Three axes of a robot are zeroed by a sprung pin that feels for a mark on the next link. This part is the mark.

- Datum: a machined face on a cast link, with a reamed hole 10 mm in diameter and 11 mm deep. The zero lies on the hole's axis.
- The feeler pin is 4 mm thick with an 80° point and stands square to the face. Parked, its tip is 4.5 mm above the face and must pass freely. Pressed, it comes down to 1.5 mm if nothing stops it.
- The fitter may press the pin too early, beside the mark, and then creep the axis toward zero. The pin must not jam or bend.
- The mark must not shift in service. Host castings are iron or aluminium.
- 4,500 a year.

A pin pressed too early is the case that shapes this stud. Its head is 22 mm across and 3.5 mm high, with a cone rising from a rim only 0.8 mm high. The pressed pin hangs at 1.5 mm, so it meets the slope and not the rim, and rides up. The top is 1 mm below the parked pin.

At the top a narrow land surrounds a notch 6.5 mm wide with a 140° bottom. It is 3.25 / tan 70° = 1.2 mm deep, so the pin reaches its floor before its travel ends. A drill's point cuts this shape in one plunge during turning.

The shank is 10.04 mm thick and 10 mm long. It presses into the reamed hole and leaves 1 mm below, so the head seats first. C45 turns well and stands the rubbing of the pin better than aluminium would.

The model, in CadQuery:

```python
"""Notch stud. A pin that is pressed down beside it rides up its cone."""

import math
import cadquery as cq


def tight(d):
    """A pressed shaft: twice the tolerance of turning and boring over its hole."""
    return d + (0.04 if d < 25 else 0.05)


LEAD_IN = 0.5
STUD_SHANK = (10, 10)
STUD_HEAD = (22, 3.5)
STUD_LAND = 9
NOTCH = (6.5, 140)


def turned(profile):
    """A closed profile of (diameter, z), revolved about z."""
    return (
        cq.Workplane("XZ")
        .polyline([(d / 2, z) for d, z in profile])
        .close()
        .revolve(360, (0, 0), (0, 1))
    )


(shank, sunk), (head, high) = (tight(STUD_SHANK[0]), STUD_SHANK[1]), STUD_HEAD

result = turned([
    (0, -sunk),
    (shank - 2 * LEAD_IN, -sunk),
    (shank, LEAD_IN - sunk),
    (shank, 0),
    (head, 0),
    (head, 0.8),
    (STUD_LAND, high),
    (NOTCH[0], high),
    (0, high - NOTCH[0] / 2 / math.tan(math.radians(NOTCH[1] / 2))),
])
```
